On the back of a forklift's mast there are two openings, left and right of a post. Steel ties rush past behind them, and a driver stands in front. Keep hands out, but let the driver see the forks.

The frame, measured from the truck's centre plane and the floor:
- The post fills 30 mm to each side of the centre.
- Two fixed cross ties have flat rear faces in one plane, out to 326 mm from the centre. The lower tie ends at z 1,170 and the upper one starts at 1,720.
- The moving ties pass 68 mm beyond that plane. A small steel flag on one of them, 250 mm to the right of the centre, passes at 43 mm.

A hand leaning on the middle with 50 N must not reach them. Halls can be 40 °C warmer in summer than on the day of assembly. 400 a year, the same for both sides.

To be seen through and not shatter, the guard is clear polycarbonate. It is a rectangle sawn from a strip of sheet, 290 x 610 mm, which fits either side.

It reaches from 35 to 325 mm off centre, so it leaves 5 mm to the post and stays on the ties' flat faces. It laps each tie by 30 mm, and a push from the driver's side presses it against them.

The sheets alone don't keep hands out: they leave the sides open. The mast's fixed uprights stand 80 mm beyond the ties' rear faces, so a hand can slip in round a sheet's outer edge, and the moving ties end only 41 mm further in. Before the mast is made, its designer must close that gap with a steel strip on each upright, 78 x 546 x 4 mm, welded to it on edge between the two fixed ties, 315 mm off centre. Short welds keep the upright straight. The strip stays 2 mm clear of the ties and of the sheet, which reaches 8 mm past it. The model below draws only the sheet.

Thickness follows from the lean. Over 550 mm, 50 N bow a 4 mm sheet by 50 x 550³ / (48 x 2,300 x 1,547) = 49 mm, which is short of the moving ties at 68. A 3 mm sheet would bow 115 mm. The flag at 43 mm is a weak spot: the sum lets the sheet's ends tilt freely and leaves out the strip, while screws and laps partly hold the ends and the strip stops the outer edge after 2 mm, so whether the right sheet stays clear of it has to be tested.

Four M6 screws with wide washers hold it, 580 mm apart in height. Polycarbonate grows about 1.5 mm over that length in 40 °C, so the holes are 8.6 mm and let it slide.

The part in build123d (millimetres):

```python
"""Mast screen."""

from functools import cache
from build123d import *

CLEAR = {3: 3.4, 4: 4.5, 5: 5.5, 6: 6.6, 8: 9, 10: 11, 12: 13.5, 16: 17.5}
BODY_FRONT = -200
SKIN = 2
FRAME_FRONT = BODY_FRONT - SKIN
TIE_H = 170
TIES_Z = (95, 1000, 1720)
SCREEN_Y, SCREEN_T, SCREEN_LAP = (35, 325), 4, 30


def both(v):
    return -v, v


def grid(us, vs):
    return [(u, v) for u in us for v in vs]


def across(x):
    """To sketch in y and z; it looks toward +x."""
    return Plane.YZ.offset(x)


def spots(way, height, points):
    """Places on the plane at that height along an axis, facing that way; points give the other two coordinates."""
    k, sign = "xyz".index(way[1]), 1 if way[0] == "+" else -1
    normal, along = [sign * (i == k) for i in range(3)], [(0, sign, 0), (-sign, 0, 0), (1, 0, 0)][k]
    return [Plane((*p[:k], height, *p[k:]), x_dir=along, z_dir=normal).location for p in points]


def outline(*corners):
    """A sketch through corners (u, v), or (u, v, radius) where one is rounded."""
    area = sum(a[0] * b[1] - a[1] * b[0] for a, b in zip(corners, corners[1:] + corners[:1]))
    with BuildSketch() as sketch:
        Polygon(*[c[:2] for c in corners[::1 if area > 0 else -1]], align=None)
        for u, v, r in (c for c in corners if len(c) == 3 and c[2]):
            fillet(sketch.vertices().sort_by_distance((u, v, 0))[0], r)
    return sketch.sketch


def oblong(us, vs, r=0):
    return outline((us[0], vs[0], r), (us[1], vs[0], r), (us[1], vs[1], r), (us[0], vs[1], r))


def holes(places, d, depth=None):
    with Locations(*places):
        Hole(d / 2, depth)


SCREEN_SCREWS_Y = [y for edge in (SCREEN_Y[0] + 30, SCREEN_Y[1] - 30) for y in both(edge)]
SCREEN_Z = (TIES_Z[1] + TIE_H - SCREEN_LAP, TIES_Z[2] + SCREEN_LAP)
SCREEN_SCREWS = grid(SCREEN_SCREWS_Y, (SCREEN_Z[0] + SCREEN_LAP / 2, SCREEN_Z[1] - SCREEN_LAP / 2))


@cache
def make_mast_screen():
    """A clear guard between the driver and the moving ties, drawn on the left; the fixed ties' rear faces lie at x = -202"""
    with BuildPart() as part:
        extrude(across(FRAME_FRONT - SCREEN_T) * oblong(SCREEN_Y, SCREEN_Z), SCREEN_T)
        holes(spots("+x", FRAME_FRONT, [p for p in SCREEN_SCREWS if p[0] > 0]), CLEAR[6] + 2)
    return part.part


result = make_mast_screen()
```
